- The piece that a round body scanning scale stands on; four go under each scale, evenly spaced.
- It fixes to the flat plastic underside of the base. Measured from the base's centre, that flat ends at R169.5, where the edge starts to round.
- Eight screw heads of 7.6 mm diameter stand 2.2 mm below the same underside, on R148. They must never touch the floor.
- The platform above reaches R200, so the stance should be as wide as the base allows.
- Worst load: a user of 1,800 N standing over a single foot.
- Hard, smooth indoor floors that must not be scratched; the scale must not slide.
- 1,600 a year.

Stance comes first, because the user can stand outside the base. The foot is therefore an arc, not a disc: it runs from R157.5 to R169.5, right up to the end of the flat, and spans almost a quarter circle. Four of them leave only 4 mm gaps, so the tipping edge is nearly the same in every direction.

This stance is still too narrow. The platform overhangs the feet by 30.5 mm, so a user of 1,800 N right at its rim tips the scale with 55 N m, while the scale's own 13 kg holds against that with only 22 N m when the arm stands square to the user (128 N at 169.5 mm), and with less when the arm is turned a little toward the user. No foot on this base can cure that, because the arc already reaches the end of the flat and the base itself ends at R172.5.

The lead engineer must therefore decide on a wider base before the foot is made. It has to be flat out to R200, and stiff enough to keep the screw heads off the floor under the user. The arc then moves out with it, to run from R188 to R200. The model has the arc from R157.5 to R169.5, for the present base, and with that the scale can tip under its user.

Nitrile rubber grips a hard floor without scratching it. Each arc has about 3,030 mm², so 1,800 N on one foot is 0.6 MPa. The 3 mm thickness keeps the 2.2 mm screw heads 0.8 mm off the floor, and the inner edge passes them by 5.7 mm.

A flat shape of one thickness suits a steel-rule die and rubber strip with an adhesive back. The arcs nest along the strip, and the foot needs no screw of its own.

The model, in build123d:

```python
"""Foot."""

from build123d import *

PLINTH_R = 172.5
FOOT_R = (157.5, 169.5)
FOOT_H = 3
FOOT_GAP = 4


def foot_outline():
    with BuildSketch() as arc:
        Circle(FOOT_R[1])
        Circle(FOOT_R[0], mode=Mode.SUBTRACT)
        with Locations((FOOT_GAP / 2, FOOT_GAP / 2)):
            Rectangle(PLINTH_R, PLINTH_R, align=(Align.MIN, Align.MIN), mode=Mode.INTERSECT)
    return arc.sketch


with BuildPart() as foot:
    extrude(foot_outline(), FOOT_H)

result = foot.part
```
